The wafer stage of a mask aligner slides on crossed-roller ways, and any play in them would show as lost micrometres. Design the piece that stands behind a fixed rail and presses it toward the rollers, adjustable from the side.

Measure from the centre line of the way and from the surface on which the rail is screwed:
- The rail is 125 mm long and 8 mm high. Its back is 9 mm from the centre line. Its own screws sit at -50, 0 and 50 mm along it.
- The rollers' line is 4.25 mm up.
- A moving table passes over everything at 8.5 mm.
- The narrower of the supports, an iron plate, has its edge 18 mm from the centre line.

The operator's 10 N reach the stage through a 4:1 lever as 40 N. The ways are set at assembly and again in service. Two axes with two rails each make 480 pieces a year.

The rail has to be pushed evenly and then stay put, so the gib is a bar with three set screws. I mill it from C45 steel, whose threads stand repeated setting, and blacken it, which hardly changes its size.

The bar is as long as the rail, 125 mm. It fills the strip from 9.5 to 18 mm. The 0.5 mm gap lets the rail move, and the outer face ends flush with the plate, where a key can reach the screws. At 8 mm high it passes under the table with 0.5 mm to spare.

The M4 set screws sit at -50, 0 and 50 mm, in line with the rail's own screws, so the rail is pushed where it is clamped. They lie 4 mm up, almost level with the rollers, and so do not tip the rail.

Two M3 screws at ±25 mm hold the bar, clear of the set screws. Their heads, 3 mm high, sink into 3.2 mm counterbores.

CAD program (CadQuery, mm):

```python
"""Way gib."""

import cadquery as cq

CLEARANCE = {2: 2.4, 2.5: 2.9, 3: 3.4, 4: 4.5, 5: 5.5, 6: 6.6, 8: 9}
COUNTERBORE = {3: 6.5, 4: 8, 5: 10, 6: 11, 8: 15}
SHORT_WAY = 125
GIB_Y0, GIB_Y1, GIB_H = 9.5, 18, 8
GIB_HOLES, GIB_SCREWS = [(-25, 0), (25, 0)], [(-50, 0), (0, 0), (50, 0)]


def make_way_gib():
    """Its three set screws preload the rollers."""
    return (
        cq.Workplane("XY", origin=(0, (GIB_Y0 + GIB_Y1) / 2, 0))
        .box(SHORT_WAY, GIB_Y1 - GIB_Y0, GIB_H, centered=(True, True, False))
        .faces(">Z")
        .workplane(centerOption="CenterOfBoundBox")
        .pushPoints(GIB_HOLES)
        .cboreHole(CLEARANCE[3], COUNTERBORE[3], 3.2)
        .faces(">Y")
        .workplane(centerOption="CenterOfBoundBox")
        .pushPoints(GIB_SCREWS)
        .hole(4)
    )


result = make_way_gib()
```
